The two halves of a hand-tightened pipe clamp are hinged through one link, which lets each half swing on its own pin.

- Pins: two, 2.45 mm in diameter, parallel, 12.4 mm between centres.
- The link lies in a 2.3 mm wide slot in each half and must turn freely there.
- Room: the slots' floors come within 4.2 mm of the line through the pins.
- Load: 2.15 kN of tension between the pins at the highest tightening torque.
- Play on each pin: 0.05 to 0.2 mm.
- Room air in clean areas, up to 150 °C; no rust.
- 50,000 a year.

A flat piece in pure tension, needed 50,000 times a year, is a job for blanking from strip. A thickness of 2 mm leaves 0.3 mm of side play in the slot.

The holes are 2.6 mm, which gives 0.15 mm of play on the pins. At 7.5 mm wide, the link keeps 2.45 mm of steel beside each hole. Holes and margins are thus both wider than the strip is thick, so they pierce cleanly. The section beside a hole carries 2,150 / (4.9 x 2) = 220 MPa.

Bearing on the pin is higher, 2,150 / (2.45 x 2) = 440 MPa. This is why the link is C45, hardened and tempered. Nickel plating keeps off rust.

The ends are round about the pins with a 3.75 mm radius, so they stay clear of the slots' floors as the link swings outward.

The part in OpenSCAD (millimetres):

```openscad
// Link.

$fn = 96;

link_pitch = 12.4;
link_w = 7.5;  // width
link_t = 2;  // thickness
pivot_hole_d = 2.6;  // for the pins

module link() {
    linear_extrude(height = link_t, center = true)
        difference() {
            // round ends
            hull()
                for (y = [-link_pitch / 2, link_pitch / 2])
                    translate([0, y]) circle(d = link_w);
            for (y = [-link_pitch / 2, link_pitch / 2])
                translate([0, y]) circle(d = pivot_hole_d);
        }
}

link();
```
